Please design the body of a guided air cylinder, 5,000 a year. Datum: middle of the lower front edge, y rearward, z up.

At x = 0, z = 17 a 20 mm piston runs from y = 18, its seal's lip (20.4 free) back to 77.2. Plugs of 20.95 mm, with O-rings 21.6 across and 21.8 mm flanges coned at 30°, close the bore. Their outer faces lie at y = 7.6 and 88.4, inner faces at 12 and 84, held by DIN 472 rings 22 x 1. Guide bushes at x = ±29, z = 17: 20 mm outside at y = 0 to 20, 18 mm at 58 to 78; 14 mm rods leave at the rear.

M5 air ports: top, x = 12, y = 14 and 80.5; spares on the right. Two type 8 sensor slots on top, x = ±4. Mounting at y = 26 and 66: x = ±15, M6 below with 9 mm recesses, M5 screws from above; left side, M5 at z = 4.5 and 31.5, 7 mm recesses at z = 18.

Loads: 10 bar; 314 N across the front bushes; 1.3 kN on a plug.

The section is constant apart from holes, and it has undercut slots, so I extrude it in aluminium 6063-T6 with the slots and rough bores in. It is sawn to 91 mm, then milled, honed and anodised. At 83 x 36 mm, 2.5 mm of wall stays outside the front bushes.

The 18 mm seats are bored through the 20 mm ones, with 18.75 mm relief between, so all four are cut from the front and stay in line. Each end of the centre bore steps from 22 to 21 to 20 mm through 30° cones. The O-ring passes the ring groove and the piston seal passes the air pocket without touching an edge.

The top ports miss the bore. A 2 mm hole drops from each into a crescent pocket, 2.5 mm wide, in the plug seat's wall. A 3 mm cross hole joins each spare port.

The mounting holes are 5.1 mm, which passes an M5 screw and is also the core for M6 below. A plug's 1.3 kN on the ring groove's 35 mm² ledge gives 37 MPa.

CAD program (CadQuery, mm):

```python
"""Housing."""

from math import cos, radians, sin, tan
import cadquery as cq

BORE = 20
AXIS_Z = 17
GUIDE_X = 29
LEAD_IN = 0.3
SEAL_LEAD_IN, SEAL_LEAD_ANGLE = 0.4, 30  # at each mouth that a seal enters; the rear bush seats take the same angle
EDGE = 0.2
M5 = 5
M6 = 6
TAP_DRILL = {M5: 4.2, M6: 5}
DRILL_POINT = 140
HOUSING_W, HOUSING_H, HOUSING_L = 83, 36, 91
HOUSING_R = 1
SLOT_X, SLOT_DEPTH = 4, 5  # type 8 sensor slots
SLOT_MOUTH, SLOT_W, SLOT_LIP, SLOT_R = 5.3, 6.6, 1.6, 0.4
SLOT_LIP_R = 0.2  # under the lips, small so that they keep a flat for the sensor's nut
CAP_MOUTH_D = 22  # wider than the O-ring, which so passes the ring groove untouched
CAP_MOUTH_LAND, CAP_SHOULDER = 0.5, 0.45  # behind the groove, a cone leads the O-ring in and stops the cap
CAP_SEAT_D = 21  # H8; wider than the piston seal, which so passes the port pocket untouched
SEAT_PAST_POCKET = 0.75
FRONT_HEAD_DEPTH, REAR_HEAD_DEPTH = 12, 7  # to the inner face of each cap's head
RING_GROOVE_D, RING_GROOVE_W = 23, 1.1  # for a DIN 472 ring, 22 x 1
GUIDE_RELIEF_D = 18.75  # between the bushes
GUIDE_EXIT_D = 16
MOUNT_X, MOUNT_Y = 15, (26, 66)
MOUNT_HOLE_D = 5.1  # passes an M5 screw, and is the core hole of the M6 thread
MOUNT_CBORE_D, MOUNT_CBORE_DEPTH = 9, 5.7
MOUNT_THREAD = 12  # M6 from below
BASE_RECESS_D, BASE_RECESS_DEPTH = 9, 2.1  # H7 for centring sleeves
RECESS_D, RECESS_DEPTH = 7, 1.6  # H7 for centring sleeves
SIDE_HOLE_PITCH = 27
SIDE_THREAD, SIDE_DRILL = 8, 10  # depths
PORT_X, PORT_Y = 12, (14, 80.5)  # M5 air ports
PORT_THREAD, PORT_DRILL = 5, 7.5  # depths
FEED_D, FEED_DEPTH = 2, 17  # from each port down to its pocket
POCKET_D, POCKET_W, POCKET_X = 12, 2.5, 7.5  # crescent in the wall of each cap seat
SPARE_PORT_Z, SPARE_THREAD, SPARE_DRILL = 29.5, 5.5, 8  # M5 ports in the right side
SPARE_FACE_D, SPARE_FACE_DEPTH = 9, 0.5  # shallower than the sealing washer, so that a fitting's hexagon stands clear
CROSS_D = 3  # from each spare port to the top port
BUSH_L = 20
FRONT_BUSH_D = 20
REAR_BUSH_D, REAR_BUSH_Y = 18, 58
CAP_HEAD_L = 4.4
FRONT_SEAT_DEPTH, REAR_SEAT_DEPTH = (port + POCKET_W / 2 + SEAT_PAST_POCKET for port in (PORT_Y[0], HOUSING_L - PORT_Y[1]))
GUIDES = [(-GUIDE_X, AXIS_Z), (GUIDE_X, AXIS_Z)]
MOUNT_HOLES = [(side * MOUNT_X, y) for y in MOUNT_Y for side in (-1, 1)]
SIDE_HOLES = [(y, (HOUSING_H + side * SIDE_HOLE_PITCH) / 2) for y in MOUNT_Y for side in (-1, 1)]
SIDE_RECESSES = [(y, HOUSING_H / 2) for y in MOUNT_Y]


def half_section(*corners):
    """The half section of a round piece about z, from (diameter, z) corners."""
    return cq.Workplane("XZ").polyline([(d / 2, z) for d, z in corners]).close()


def seat(d, depth, lead_in=LEAD_IN, angle=45):
    """The room of a flat-bottomed hole down from z = 0, its mouth chamfered at that angle to the axis."""
    section = half_section((0, 0), (d + 2 * lead_in, 0), (d, -lead_in / tan(radians(angle))), (d, -depth), (0, -depth))
    return section.revolve(360, (0, 0, 0), (0, 1, 0))


def bored(d, depth):
    """The room of a plain hole down from z = 0."""
    return cq.Workplane("XY").circle(d / 2).extrude(-depth)


def drilled(d, depth):
    """The room of a drilled hole down from z = 0, with the drill's point."""
    half = radians(DRILL_POINT / 2)
    section = half_section((0, 0), (d, 0), (d, -depth), (0, -depth - d / 2 * cos(half) / sin(half)))
    return section.revolve(360, (0, 0, 0), (0, 1, 0))


def tapped(d, thread, depth):
    """The room of a blind tapped hole down from z = 0."""
    return seat(d, thread, EDGE).union(drilled(TAP_DRILL[d], depth))


def placed(room, plane, points):
    """The room of a hole, repeated at points of a plane."""
    return cq.Workplane(plane).pushPoints(points).eachpoint(lambda loc: room.val().moved(loc), True)


front = cq.Plane.named("XZ")
rear = cq.Plane((0, HOUSING_L, 0), (1, 0, 0), (0, 1, 0))
top = cq.Plane((0, 0, HOUSING_H), (1, 0, 0), (0, 0, 1))
bottom = cq.Plane((0, 0, 0), (1, 0, 0), (0, 0, -1))
left = cq.Plane((-HOUSING_W / 2, 0, 0), (0, -1, 0), (-1, 0, 0))
right = cq.Plane((HOUSING_W / 2, 0, 0), (0, 1, 0), (1, 0, 0))

# The extruded section with its sensor slots and bores
slot_floor = cq.Workplane("XZ", origin=(0, 0, HOUSING_H - SLOT_DEPTH))
mouth = slot_floor.rect(SLOT_MOUTH, SLOT_DEPTH, centered=(True, False)).extrude(-HOUSING_L)
slot = (
    cq.Workplane("XZ", origin=(0, 0, HOUSING_H - SLOT_DEPTH))
    .rect(SLOT_W, SLOT_DEPTH - SLOT_LIP, centered=(True, False))
    .extrude(-HOUSING_L)
    .edges("|Y and <Z")
    .fillet(SLOT_R)
    .edges("|Y and >Z")
    .fillet(SLOT_LIP_R)
    .union(mouth)
)
housing = (
    cq.Workplane("XZ")
    .rect(HOUSING_W, HOUSING_H)
    .extrude(-HOUSING_L)
    .translate((0, 0, HOUSING_H / 2))
    .edges("|Y")
    .fillet(HOUSING_R)
    .cut(slot.translate((-SLOT_X, 0, 0)))
    .cut(slot.translate((SLOT_X, 0, 0)))
    .edges("|Y and >Z")
    .filter(lambda e: abs(e.Center().x) < SLOT_X + SLOT_W)
    .fillet(SLOT_R)
    .cut(placed(bored(GUIDE_EXIT_D, HOUSING_L), front, GUIDES))
    .cut(placed(bored(BORE, HOUSING_L), front, [(0, AXIS_Z)]))
)

# Bush seats, each with its lead-in and its shoulder
housing = (
    housing.cut(placed(seat(FRONT_BUSH_D, BUSH_L), front, GUIDES))
    .cut(placed(bored(GUIDE_RELIEF_D, REAR_BUSH_Y), front, GUIDES))
    .cut(placed(seat(REAR_BUSH_D, BUSH_L, LEAD_IN, SEAL_LEAD_ANGLE).translate((0, 0, -REAR_BUSH_Y)), front, GUIDES))
    .cut(placed(seat(GUIDE_EXIT_D, 1), rear, [(x, -z) for x, z in GUIDES]))
)

# Each end steps down: mouth with ring groove, cap seat with port pocket, running bore
for face, z, head, depth in ((front, AXIS_Z, FRONT_HEAD_DEPTH, FRONT_SEAT_DEPTH), (rear, -AXIS_Z, REAR_HEAD_DEPTH, REAR_SEAT_DEPTH)):
    shoulder = head - CAP_HEAD_L + CAP_MOUTH_LAND
    for room, start in (
        (seat(CAP_MOUTH_D, shoulder), 0),
        (bored(RING_GROOVE_D, RING_GROOVE_W), head - CAP_HEAD_L - RING_GROOVE_W),
        (seat(CAP_SEAT_D, depth - shoulder, CAP_SHOULDER, SEAL_LEAD_ANGLE), shoulder),
        (seat(BORE, 1, SEAL_LEAD_IN, SEAL_LEAD_ANGLE), depth),
    ):
        housing = housing.cut(placed(room.translate((0, 0, -start)), face, [(0, z)]))

# Air ways
for y in PORT_Y:
    pocket = cq.Workplane("XZ", origin=(POCKET_X, y, AXIS_Z)).circle(POCKET_D / 2).extrude(POCKET_W / 2, both=True)
    housing = housing.cut(pocket)
ports = [(PORT_X, y) for y in PORT_Y]
spare_ports = [(y, SPARE_PORT_Z) for y in PORT_Y]
housing = (
    housing.cut(placed(tapped(M5, PORT_THREAD, PORT_DRILL), top, ports))
    .cut(placed(drilled(FEED_D, FEED_DEPTH), top, ports))
    .cut(placed(seat(SPARE_FACE_D, SPARE_FACE_DEPTH, EDGE), right, spare_ports))
    .cut(placed(tapped(M5, SPARE_THREAD, SPARE_DRILL), right, spare_ports))
    .cut(placed(drilled(CROSS_D, HOUSING_W / 2 - PORT_X), right, spare_ports))
)

# Mounting from above and below
base_holes = [(x, -y) for x, y in MOUNT_HOLES]
housing = (
    housing.cut(placed(seat(MOUNT_CBORE_D, MOUNT_CBORE_DEPTH, EDGE), top, MOUNT_HOLES))
    .cut(placed(bored(MOUNT_HOLE_D, HOUSING_H), top, MOUNT_HOLES))
    .cut(placed(seat(BASE_RECESS_D, BASE_RECESS_DEPTH, EDGE), bottom, base_holes))
    .cut(placed(bored(M6, BASE_RECESS_DEPTH + MOUNT_THREAD), bottom, base_holes))
)

# Mounting from the side
housing = (
    housing.cut(placed(tapped(M5, SIDE_THREAD, SIDE_DRILL), left, [(-y, z) for y, z in SIDE_HOLES]))
    .cut(placed(seat(RECESS_D, RECESS_DEPTH, EDGE), left, [(-y, z) for y, z in SIDE_RECESSES]))
)

result = housing
```
